This is the lid of a small infrared wall sensor on the back of a toy quadcopter. It covers the board, and it must keep each emitter's light away from the receiver beside it.

Zero is the rim plane of the base below, at its centre. The base is an octagon of 29.8 x 24.8 mm with corners cut by about 3.5 mm. On each of its four sides two panes stand up from it, 5 mm high, each from 0.7 to 5.5 mm off that side's middle, their edges leaning in 3° toward the top. The board is 25 x 20 mm and its top lies at +0.3 mm; it is loose until the cap holds it down. Two 1.4 mm tapping screws come up through it, 5.5 mm either side of centre along the length, and end at +4 mm. Indoor and garden use, 200,000 a year.

Light is the main problem here, so the cap is opaque black ABS, injection moulded with 1 mm walls and a 1.2 mm roof.

The rim is 30 x 25 mm, just over the base. Eight windows take the panes with 0.1 mm of room. They are open at the rim and lean 3°, so the mould halves can shut on their edges and no slide is needed. Between the two windows of a side a strip 1.2 mm wide remains.

A strip in the wall would not stop light inside the cap. So behind each one a fin runs inward, from the roof down to 0.1 mm above the board, between emitter and receiver.

Two bosses, 3.1 mm across at the tip, end exactly on the board's top. Their 1.1 mm pilots take the screws, which get 3.7 mm of thread and clamp the board at the same time. Inside corners have a 1.2 mm radius.

The model, in FreeCAD:

```python
"""Turret cap, drawn in the aircraft's place: the brief's zero lies at (-10, 0, 53.5), z points up and the length runs along x."""

import math
import FreeCAD as App
import Part
from FreeCAD import Vector

WALL, FLOOR, DRAFT = 1.0, 1.2, 1.0
CORNER = 0.6
SMALL_PILOT = 1.1
SMALL_BOSS = 3.1
TURRET_X = -10
TURRET = (30, 25)
TURRET_CORNER = 3.5
TURRET_SEAM = 53.5
TURRET_EAVES = 62
TURRET_TOP = 64
PANE, PANE_TOP = 11, 58.5
MULLION = 1.2  # keeps each emitter's light out of the receiver's half of the pane
TURRET_SCREWS = [(TURRET_X - 5.5, 0), (TURRET_X + 5.5, 0)]
BOARD = 0.8
TURRET_BOARD_Z = 53


def lean(height, draft=DRAFT):
    return abs(height) * math.tan(math.radians(draft))


def whole(half):
    """A closed outline from its half."""
    return [*half, *[(x, -y) for x, y in reversed(half) if y]]


def posts(spots, d, root, tip, draft=DRAFT):
    """Round bosses or core pins, d across at the tip and wider toward the root."""
    radii = (d / 2 + lean(tip - root, draft), d / 2)
    if tip < root:
        radii = radii[::-1]
    height = abs(tip - root)
    feet = [Vector(x, y, min(root, tip)) for x, y in spots]
    if draft:
        return [Part.makeCone(*radii, height, foot) for foot in feet]
    return [Part.makeCylinder(d / 2, height, foot) for foot in feet]


def slab(x0, x1, y0, y1, root, tip, draft=DRAFT):
    """A rectangle, drawn at the root, that narrows toward the tip."""
    (x0, x1), (y0, y1) = sorted((x0, x1)), sorted((y0, y1))
    inset = lean(tip - root, draft)
    low, high = (0, inset) if tip > root else (inset, 0)
    # a wedge tapers along y, so it is stood up afterwards
    wedge = Part.makeWedge(x0 + low, min(root, tip), -y1 + low, -y1 + high, x0 + high,
                           x1 - low, max(root, tip), -y0 - low, -y0 - high, x1 - high)
    return wedge.rotated(Vector(0, 0, 0), Vector(1, 0, 0), 90)


def coved(room, radius=CORNER):
    """A pocket with all its corners rounded but those of its mouth, which lies at its bottom."""
    mouth = room.BoundBox.ZMin
    return room.makeFillet(radius, [e for e in room.Edges if e.CenterOfMass.z > mouth + 0.1])


def sides(x0, x1, y0, y1, root, tip, draft=DRAFT):
    """A slab and its mirror image across the centre line."""
    return [slab(x0, x1, side * y0, side * y1, root, tip, draft) for side in (1, -1)]


def octagon(long, wide, corner, x=0):
    return whole([(x - long / 2, wide / 2 - corner), (x - long / 2 + corner, wide / 2), (x + long / 2 - corner, wide / 2), (x + long / 2, wide / 2 - corner)])


def turret_body(levels, wall=0.0):
    """Octagonal storeys: (height, length, width) each."""
    storeys = []
    for z, long, wide in levels:
        outline = octagon(long - 2 * wall, wide - 2 * wall, TURRET_CORNER * wide / TURRET[1] - 0.6 * wall, TURRET_X)[::-1]
        points = [Vector(x, y, z) for x, y in outline]
        storeys.append(Part.makePolygon(points + points[:1]))
    return Part.makeLoft(storeys, True, True)


def turret_hood(wall=0.0):
    long, wide = TURRET
    return turret_body([(TURRET_SEAM, long, wide), (TURRET_EAVES - 0.4 * wall, long - 1, wide - 1), (TURRET_TOP - wall * FLOOR / WALL, long - 4.4 + 1.2 * wall, wide - 4.4 + 1.2 * wall)], wall)


def turret_windows(play):
    """Two on each side: one for the emitter, one for the receiver."""
    spans = [(side * (MULLION / 2 + 0.1 - play), side * (PANE / 2 + play)) for side in (1, -1)]
    return [*[slab(TURRET_X - 20, TURRET_X + 20, *span, TURRET_SEAM, PANE_TOP + play, 3) for span in spans],
            *[slab(TURRET_X + span[0], TURRET_X + span[1], -20, 20, TURRET_SEAM, PANE_TOP + play, 3) for span in spans]]


roof, foot, half = TURRET_TOP - WALL, TURRET_BOARD_Z + BOARD + 0.1, MULLION / 2
# from the mullions inward: they shade the receivers from the emitters
fins = [slab(TURRET_X + side * 6.6, TURRET_X + side * TURRET[0] / 2, -half, half, roof, foot, 0.6) for side in (1, -1)]
fins += sides(TURRET_X - half, TURRET_X + half, 4.5, TURRET[1] / 2, roof, foot, 0.6)
fins = fins[0].multiFuse(fins[1:]).common(turret_hood(WALL / 2))

cap = turret_hood()
cap = cap.cut(coved(turret_hood(WALL), 2 * CORNER))
for window in turret_windows(0.1):
    cap = cap.cut(window)
cap = cap.multiFuse(posts(TURRET_SCREWS, SMALL_BOSS, TURRET_TOP - WALL / 2, TURRET_BOARD_Z + BOARD))
cap = cap.fuse(fins).removeSplitter()
for pilot in posts(TURRET_SCREWS, SMALL_PILOT, TURRET_BOARD_Z + BOARD, TURRET_TOP - FLOOR, 0):
    cap = cap.cut(pilot)
ridges = sides(TURRET_X - 10, TURRET_X + 10, 5.5, 7.5, TURRET_TOP, TURRET_TOP + 0.5, 20)  # two ridges and a boss on the roof
cap = cap.multiFuse(ridges + posts([(TURRET_X, 0)], 6, TURRET_TOP, TURRET_TOP + 0.5, 20))

result = cap.removeSplitter()
Part.show(result)
```
